A belt axis is tightened by moving its idler wheel, and this part carries the wheel's post along the bed. Take the wheel's axis and the bed's floor as datum. The post has a 14 mm foot, which must sit 4 above the floor, and an M4 thread up its middle. Two M4 screws into the floor, 8 each side of the centre line and 19 towards the end plate, lock the part. An M4 draw screw comes from the end plate, 42 from the axis, on the centre line and 30 up.

The belt pulls 200 N away from the end plate, 16 up. The wheel must move 3 either way. Its 28 mm flange starts 7 up, guide blocks pass 15 beside the axis, and above 30 the carriage leaves a notch 27 wide. We need 600 a year.

A foot on the floor and an upright for the draw screw make an angle, so I saw it from 40 x 40 x 4 mild steel bar instead of milling a block. The 4 mm leg puts the post at the right height by itself. Cut 26 wide, the piece stays clear of the guide blocks and fits the carriage's notch.

The upright stands 28 from the axis, well behind the wheel's flange. With the screw 26 above the foot, 200 N bends its root by 200 × 26 / (26 × 4²/6) = 75 MPa, about a third of S235's yield. The 4 mm wall gives the M4 draw screw nearly six threads.

Two slots, 4.5 wide with 6 between their end centres, give the 3 mm either way. Sawing alone is not enough for that: rolled angle has a root radius of about 6, which the program leaves out. With the wheel 3 further from the end plate, the radius begins 28 - 6 - 3 = 19 from the wheel's middle position, right at the clamping screws' centres, and their 9 mm washers would tilt on it. So the root must be milled down to the 4 mm leg after sawing, with a radius of 1 at most left in the corner; the washers then stay 1.5 clear of the upright. The post's screw is countersunk from below, so the foot can slide flat on the floor. The finish is zinc, since paint would creep under the clamping screws.

CAD program (build123d, mm):

```python
"""Idler slide."""

from build123d import *

UP = (0, 0, 1)
DOWN = (0, 0, -1)
FRONT = (0, -1, 0)
CUT = Mode.SUBTRACT
PITCH = {3: 0.5, 4: 0.7, 5: 0.8, 6: 1, 8: 1.25, 10: 1.5, 16: 1.5}  # ISO metric; M16 is the fine thread of ISO 6432
CLEARANCE = {3: 3.4, 4: 4.5, 5: 5.5, 6: 6.6, 8: 9, 10: 11}


def seats(way, points):
    """Places for screws and their holes: each one's z axis points out of the work, along way."""
    return [Location(Plane(point, z_dir=way)) for point in points]


def row(count, pitch):
    return [(k - (count - 1) / 2) * pitch for k in range(count)]


ANGLE, ANGLE_WALL, ANGLE_Y, ANGLE_WIDTH = 40, 4, -32, 26
ANGLE_SCREWS = seats(UP, [(x, -19, ANGLE_WALL) for x in row(2, 16)])
JACK_Z = 30
TAKE_UP = 6


def at_z(z):
    return Plane.XY.offset(z)


def block(xs, ys, zs, mode=Mode.ADD):
    with Locations((sum(xs) / 2, sum(ys) / 2, sum(zs) / 2)):
        Box(abs(xs[1] - xs[0]), abs(ys[1] - ys[0]), abs(zs[1] - zs[0]), mode=mode)


def across(size):
    return -size / 2, size / 2


def slot(plane, start, end, width, depth, mode=Mode.ADD):
    with BuildSketch(plane) as outline:
        SlotCenterPoint(((start[0] + end[0]) / 2, (start[1] + end[1]) / 2), end, width)
    extrude(outline.sketch, depth, dir=plane.z_dir, mode=mode)


def drill(places, d, depth):
    with Locations(*places):
        Cylinder(d / 2, depth, align=(Align.CENTER, Align.CENTER, Align.MAX), mode=CUT)


def cone(places, mouth, d):
    with Locations(*places):
        Cone(d / 2, mouth / 2, (mouth - d) / 2, align=(Align.CENTER, Align.CENTER, Align.MAX), mode=CUT)


def clear(places, m, depth):
    drill(places, CLEARANCE[m], depth)


def countersink(places, m, depth):
    """For ISO 10642 heads."""
    clear(places, m, depth)
    cone(places, 2.24 * m, CLEARANCE[m])


def tap(places, m, depth, blind=False):
    drill(places, m, depth)
    if blind:
        drill(places, round(m - PITCH[m] + 0.01, 1), depth + 2 * PITCH[m])


with BuildPart() as slide:
    block(across(ANGLE_WIDTH), (ANGLE_Y, ANGLE_Y + ANGLE), (0, ANGLE_WALL))
    block(across(ANGLE_WIDTH), (ANGLE_Y, ANGLE_Y + ANGLE_WALL), (0, ANGLE))
    for x, y, _ in (seat.position for seat in ANGLE_SCREWS):
        slot(at_z(0), *((x, y + end) for end in across(TAKE_UP)), CLEARANCE[4], ANGLE_WALL, CUT)
    countersink(seats(DOWN, [(0, 0, 0)]), 4, ANGLE_WALL)
    tap(seats(FRONT, [(0, ANGLE_Y, JACK_Z)]), 4, ANGLE_WALL)

result = slide.part
```
